- Carries the gas nozzle of a welding torch, and stays on the torch when the nozzle is changed.
- Datum: the end of the torch's steel jacket, 20 mm across; distances run toward the tip.
- It sits on a ceramic tube, 21 mm outside, that ends at 43.5 mm and insulates it from the live core. It must not touch the jacket.
- The nozzle is copper, 27 mm outside, with an M24 × 1 thread from 23 to 41 mm. It seats at 21 mm.
- The nozzle gets hot, and loses its heat through this part and the ceramic to cooling water.
- Spatter sticks to bare metal here.
- The torch is potted with a resin good for 200 °C.
- 40 a year.

Ceramic can't carry a fine thread that is undone again and again, so a metal bush is bonded over it. Brass cuts a clean M24 × 1 thread, conducts heat well and doesn't seize on a copper nozzle as copper would. It is turned from bar and chrome plated, so spatter wipes off.

The bore is 21.1 mm, which leaves 0.05 mm all round for resin. A thin layer matters, as the nozzle's heat has to cross it. The bush is 38 mm long, which gives π × 21 × 38 = 2,500 mm² of bond and of path for the heat.

It starts 3 mm past the jacket, so the two don't touch, and stops 2.5 mm short of the ceramic's end. Its back half is 27 mm across, level with the nozzle, and forms the shoulder that the nozzle seats on. Under the thread only about 0.8 mm of wall is left; the ceramic inside supports it.

CAD program (OpenSCAD, mm):

```openscad
// Nozzle bush.

$fn = 96;

LEAD_IN = 0.3;

COLLAR_X = [3, 22];
CERAMIC_D = 21;
NOZZLE_D = 27;
NOZZLE_SEAT = 21;
NOZZLE_THREAD = [23, 41];  // M24 x 1
THREAD_D = 24;

// The closed half section of the bush, with a lead-in chamfer on each square outer corner.
module section(edge = LEAD_IN) {
    bore = (CERAMIC_D + 0.1) / 2;
    collar = NOZZLE_D / 2;
    thread = THREAD_D / 2;
    start = COLLAR_X[0];
    end = NOZZLE_THREAD[1];

    polygon([
        [bore + edge, start],
        [collar - edge, start],
        [collar, start + edge],
        [collar, NOZZLE_SEAT - edge],
        [collar - edge, NOZZLE_SEAT],
        [thread, NOZZLE_SEAT],
        [thread, end - edge],
        [thread - edge, end],
        [bore + edge, end],
        [bore, end - edge],
        [bore, start + edge]
    ]);
}

rotate_extrude()
    section();
```
